- Clockwise propeller, seen from above, for a small quadcopter; owners replace it with a screwdriver.
- Datum: rotor axis, z = 0 at the drive bush's shoulder.
- Bush: 4.3 mm spigot, top at z 9.4, with two flats 3.4 apart from z 6.4 up.
- A 1.7 mm screw, head 3.2 across and 1.4 high, goes down into the bush.
- A trim dome covers the screw: rim 8.2 across, spigot 6.5 over its lands and 1.6 deep.
- The pod's cap lies below, at z -2.3. The nearest other rotor axis is 166 mm away, with blades of the same size. At the rear, the craft's tail comes within 77 mm of the axis, at about z 20.
- Must lift 1.05 N at 7,000 rpm for no more than 12 mN m.
- Will hit walls and grass. 100,000 a year.

For a given lift, a larger circle takes less power, so the blades use most of the room: 150 mm across, with 16 mm left to the next rotor's tips and, seen from above, 2 mm to the craft's tail, which is about 9 mm higher than the blade tips. Polypropylene bends in a crash where a stiffer plastic would snap, and it moulds in one piece with the hub.

The chord is 20 mm at radius 30 and falls to about 11 mm at the tip. The blade angle goes from about 17° near the hub to 12° outside. Thickness falls from 1.3 to 0.85 mm, with edges of 0.75 mm so that the mould fills. The lowest edge stays 8.6 mm above the cap, which leaves room to flex. Lift and torque are to be tested.

A 6.2 mm stem slides over the bush with 0.1 mm of play, and flats in the bore take the torque. The screw clamps a 1.1 mm floor on the bush's top. The 6.4 mm recess above grips the dome.

The craft's anticlockwise propeller fits the same bush. An owner who mixes them up gets a rotor that pushes down, and the craft flips at take-off. So this propeller has a raised A on top of each blade near the hub, 3 mm high and 0.2 mm proud, and the designer of the other one is asked for a B of the same size. The letters tell the two apart but don't stop a wrong fit, so the owner's instructions must show A at front left and rear right.

CAD program (build123d, mm):

```python
"""Propeller A. The bush's shoulder, z = 0 in the brief, is at z = 79.1 here."""

import math
from build123d import *

DRAFT = 0.6
PLAY = 0.1
CLEAR = 1.9
PROP_D = 150
STEM_D = 6.2
STEM_BOTTOM = 79.3
HUB_D = 10
HUB_BOTTOM = 86
HUB_TOP = 91.3
HUB_FLOOR = 89.6
DOME_TOP = 95.6
BLADE = [(3, 3, -3.2, 90.1, 87.4, 1.5, 0.2), (12, 5.6, -8.4, 90.7, 86.5, 1.3, 0.6), (21, 7.1, -12.3, 90.8, 85.8, 1.15, 0.85), (30, 7.3, -12.2, 90.8, 85.9, 1.1, 0.85),
         (39, 6.9, -10.9, 90.7, 86.4, 1, 0.75), (48, 6.4, -9.7, 90.6, 86.9, 0.95, 0.65), (57, 5.8, -8.5, 90.5, 87.3, 0.9, 0.55), (66, 5.2, -7.3, 90.4, 87.7, 0.9, 0.45),
         (PROP_D / 2, 4.6, -6.1, 90.3, 88.1, 0.85, 0.35)]
BLADE_EDGE, TIP_R = 0.75, 3.5
BUSH_SHOULDER = STEM_BOTTOM - 0.2
BUSH_SPIGOT = 4.3
BUSH_TOP = 88.5
BUSH_FLATS, FLATS_FROM = 3.4, 85.5  # lower down the bush's spigot stays round, as the rotor shaft is pressed into it there
DOME_SPIGOT = 6.4
# the raised A on each blade, which tells this propeller from the anticlockwise one; its foot is toward the hub
LETTER = [(11, 1.5), (14, 0.3), (14, -0.3), (11, -1.5), (11, -0.95), (11.7, -0.67), (11.7, 0.67), (11, 0.95)]
LETTER_EYE = [(12.2, 0.47), (13.4, 0), (12.2, -0.47)]
LETTER_PROUD = 0.2


def lean(length, angle=DRAFT):
    return length * math.tan(math.radians(angle))


def outline(points, plane=Plane.XY, radius=0):
    """A flat face through the corners; a third number in a corner rounds it."""
    face = Face(Wire.make_polygon([p[:2] for p in points]))
    for p in points:
        if r := p[2] if len(p) > 2 else radius:
            face = face.fillet_2d(r, [face.vertices().sort_by_distance((*p[:2], 0))[0]])
    return plane * face


def shrunk(points, by):
    """The outline with every side moved inward."""
    turn = math.copysign(1, sum(p[0] * q[1] - q[0] * p[1] for p, q in zip(points, [*points[1:], points[0]])))
    out = []
    for before, here, after in zip([points[-1], *points], points, [*points[1:], points[0]]):
        a, b = (Vector(p[1] - q[1], q[0] - p[0]).normalized() * turn for p, q in ((before, here), (here, after)))
        move = (a + b) * (by / (1 + a.dot(b)))
        out.append((here[0] + move.X, here[1] + move.Y, *here[2:]))
    return out


def block(points, start, end, plane=Plane.XY, draft=DRAFT, radius=0):
    """The outline at start, drawn along the plane's normal to end and narrowing by the draft."""
    far = shrunk(points, lean(abs(end - start), draft))
    return Solid.make_loft([outline(p, plane.offset(h), radius).outer_wire() for p, h in ((points, start), (far, end))], ruled=True)


def pin(d, start, end, at=(0, 0), plane=Plane.XY, draft=DRAFT):
    """A round boss or core pin, d across at start and narrowing by the draft toward end."""
    base = Plane(plane.from_local_coords((*at, start)), plane.x_dir, plane.z_dir * math.copysign(1, end - start))
    length = abs(end - start)
    return Solid.make_cone(d / 2, d / 2 - lean(length, draft), length, base) if draft else Solid.make_cylinder(d / 2, length, base)


def half_section(points):
    """Radius and height of a round piece, to be revolved about z."""
    return outline(points, Plane.XZ)


def eased(rows, steps):
    """The rows with more between them, on curves that never overshoot."""
    rates = [[v - u for u, v in zip(a, b)] for a, b in zip(rows, rows[1:])]
    slopes = [rates[0], *([2 * p * q / (p + q) if p * q > 0 else 0 for p, q in zip(a, b)] for a, b in zip(rates, rates[1:])), rates[-1]]
    blend = lambda t, a, b, p, q: (1 + 2 * t) * (1 - t) ** 2 * a + t * (1 - t) ** 2 * p + t * t * (3 - 2 * t) * b + t * t * (t - 1) * q
    return [*(tuple(blend(i / steps, *v) for v in zip(rows[k], rows[k + 1], slopes[k], slopes[k + 1])) for k in range(len(rates)) for i in range(steps)), tuple(rows[-1])]


SIDE = Plane.YZ  # outlines in y, z, drawn along x


def blade_section(row, hand):
    r, lead, trail, high, low, thick, camber = row
    bow = lambda edge, middle: [(hand * lead, high + edge), (hand * (lead + trail) / 2, (high + low) / 2 + camber + middle), (hand * trail, low + edge)]
    top, bottom = bow(BLADE_EDGE / 2, thick / 2), bow(-BLADE_EDGE / 2, -thick / 2)
    bowed = lambda points: Edge.make_spline(points, parameters=[0, 1, 2])
    return SIDE.offset(r) * Wire([bowed(top), Edge.make_line(top[2], bottom[2]), bowed(bottom[::-1]), Edge.make_line(bottom[0], top[0])])


def spigot(play=0):
    """The drive bush's upper end, or with play the propeller's bore: round, then ramps up to two flats."""
    flats, ramp = (BUSH_FLATS + play) / 2, FLATS_FROM + 3 * play
    sides = [(3, BUSH_SHOULDER - 1), (3, ramp - 2), (flats, ramp), (flats - lean(BUSH_TOP - ramp), BUSH_TOP)]
    return pin(BUSH_SPIGOT + play, BUSH_SHOULDER, BUSH_TOP) & block([*sides, *[(-y, z) for y, z in reversed(sides)]], -3, 3, SIDE, 0)


hand = -1

tip, lead, trail = BLADE[-1][:3]
plan = [(0, 20), (tip - 9, lead + 0.8), (tip + 0.1, lead + 0.2, TIP_R), (tip + 0.1, trail - 0.2, TIP_R), (tip - 9, trail - 1.4), (0, -30)]
blade = Solid.make_loft([blade_section(row, hand) for row in eased(BLADE, 3)]) & block([(x, hand * y, *r) for x, y, *r in plan], STEM_BOTTOM, DOME_TOP, draft=0)
# the letter's top is the blade's own, moved up
letter = block(LETTER, HUB_TOP, HUB_BOTTOM, draft=-DRAFT).cut(block(LETTER_EYE, HUB_TOP, HUB_BOTTOM)) & Pos(0, 0, LETTER_PROUD) * blade
with BuildPart() as prop:
    revolve(half_section([(0, STEM_BOTTOM), (STEM_D / 2 - 0.05, STEM_BOTTOM), (STEM_D / 2 + 0.05, HUB_BOTTOM), (HUB_D / 2 - 0.1, HUB_BOTTOM, 0.4),
                          (HUB_D / 2, (HUB_BOTTOM + HUB_TOP) / 2), (HUB_D / 2 - 0.1, HUB_TOP, 0.4), (0, HUB_TOP)]), Axis.Z)
    add([blade, blade.rotate(Axis.Z, 180)])
    add([letter, letter.rotate(Axis.Z, 180)])
    add([spigot(PLAY), pin(CLEAR, BUSH_TOP - 1, HUB_TOP, draft=0), pin(DOME_SPIGOT, HUB_FLOOR, HUB_TOP + 1, draft=0)], mode=Mode.SUBTRACT)

result = prop.part
```
